- Upright for the mast of a toy crane that pupils build by hand. A mast has four lower and four upper uprights, all the same piece.
- Everything is fixed to it by round snap pins, 4.94 mm thick with 5.2 mm lips, which pass through from side to side. Each pin has a collar 5.6 mm across, which reaches up to 0.65 mm into the piece.
- Pin positions, from the lowest pin upward: 0, 8, 40, 64, 96, 104 and 112 mm. Pupils also reuse the piece in other models on the 8 mm grid.
- Neighbours lie flat against both sides at 8 mm spacing.
- Load: 5 N push or 2.5 N pull along its length when the crane is about to tip.
- Indoor use; 400,000 a year.

All the pins lie on one 8 mm row, so I fill the row: 15 holes over 112 mm, in a beam 119.4 mm long with round ends. Any hole then serves any model, and one mould makes both storeys of the mast.

It is injection-moulded ABS, 7.8 mm thick, which leaves 0.2 mm to the next piece on the 8 mm spacing, and 7.4 mm wide. Holes are 4.9 mm, so a pin sits tight. Each mouth has a recess 6 mm wide and 0.8 mm deep, where the pin's lips open and hold, or its collar sinks in so that the neighbour lies flat.

The weakest section is through a hole, about 17 mm². 5 N over that is 0.3 MPa. The neighbours load it from the side, at most 8 mm off its middle, and that bending of 40 N mm adds about 2 MPa. ABS bears about 40 MPa, so strength decides nothing here. Even walls do: small pockets, 3 mm deep from each face, core out the thick corners between the holes and leave a 1.8 mm web. The sides have 0.5 degrees of draft from the middle outward.

The model, in FreeCAD:

```python
"""Beam 15, lying along x: its lowest hole is at the origin, +x is up the mast, and the holes run along z."""

import math
import FreeCAD as App
import Part
from FreeCAD import Vector

DRAFT = 0.5
LEAN = math.tan(math.radians(DRAFT))
PITCH = 8
GAP = 0.2  # between neighbouring pieces
WIDTH = PITCH - GAP
HOLE_D = 4.9
RECESS_D, RECESS_FLOOR, RECESS_H = 6, 5.7, 0.8
BEAM_W = 7.4
POCKET_W, POCKET_H, EYE_D = 5.1, 3, 7.8
NECK, NECK_GROOVE = 2.6, (0.6, 0.15)


def turned(outline, angle=360):
    """A solid about z from its outline in (radius, z), turned from +y."""
    points = [Vector(0, r, z) for r, z in outline]
    face = Part.Face(Part.makePolygon(points + points[:1]))
    return face.revolve(Vector(0, 0, 0), Vector(0, 0, 1), angle)


def spindle(*half, angle=360):
    """A full solid about z, alike on both sides of z = 0; the outline runs outward from there."""
    both = [(r, -z) for r, z in reversed(half) if z] + list(half)
    return turned([(0, both[0][1]), *both, (0, both[-1][1])], angle)


def pin_hole(length=WIDTH):
    """What a pin hole takes away: along z, with a recess at each mouth."""
    end = length / 2
    return spindle((HOLE_D / 2, 0), (HOLE_D / 2 + end * LEAN, end - RECESS_H), (RECESS_FLOOR / 2, end - RECESS_H), (RECESS_D / 2, end))


def pocket_section(z, inset):
    """One half of the waisted pocket's outline, between the eyes of two holes."""
    radius = EYE_D / 2 + inset
    low, high = NECK / 2 + inset, POCKET_W / 2 - inset

    def point(side, y):
        return Vector(side * (PITCH / 2 - math.sqrt(radius**2 - y**2)), y, z)

    middle = (low + high) / 2
    return Part.Wire([
        Part.LineSegment(point(-1, low), point(1, low)).toShape(),
        Part.Arc(point(1, low), point(1, middle), point(1, high)).toShape(),
        Part.LineSegment(point(1, high), point(-1, high)).toShape(),
        Part.Arc(point(-1, high), point(-1, middle), point(-1, low)).toShape(),
    ])


def pocket():
    """The waisted pocket between two holes, in a beam's upper face."""
    top = WIDTH / 2
    inset = POCKET_H * math.tan(math.radians(2 * DRAFT))
    half = Part.makeLoft([pocket_section(top, 0), pocket_section(top - POCKET_H, inset)], True, True)
    other = half.rotated(Vector(0, 0, 0), Vector(0, 0, 1), 180)
    groove = Part.makeBox(NECK_GROOVE[0], NECK + 1, NECK_GROOVE[1],
                          Vector(-NECK_GROOVE[0] / 2, -(NECK + 1) / 2, top - NECK_GROOVE[1]))
    return groove.fuse([half, other])


def beam(count):
    """A straight beam along x, with a row of pin holes."""
    length = (count - 1) * PITCH
    end = WIDTH / 2
    wide, narrow = BEAM_W / 2, BEAM_W / 2 - end * LEAN

    outline = [(-wide, 0), (-narrow, -end), (narrow, -end), (wide, 0), (narrow, end), (-narrow, end)]
    points = [Vector(0, y, z) for y, z in outline]
    middle = Part.Face(Part.makePolygon(points + points[:1])).extrude(Vector(length, 0, 0))
    first = spindle((wide, 0), (narrow, end), angle=180)
    last = first.rotated(Vector(length / 2, 0, 0), Vector(0, 0, 1), 180)
    body = middle.fuse([first, last]).removeSplitter()

    upper = pocket()
    lower = upper.rotated(Vector(0, 0, 0), Vector(1, 0, 0), 180)
    hole = pin_hole()
    tools = [hole.translated(Vector(k * PITCH, 0, 0)) for k in range(count)]
    for k in range(count - 1):
        place = Vector((k + 0.5) * PITCH, 0, 0)
        tools += [upper.translated(place), lower.translated(place)]
    return body.cut(tools)


count = 15

result = beam(count)
Part.show(result)
```
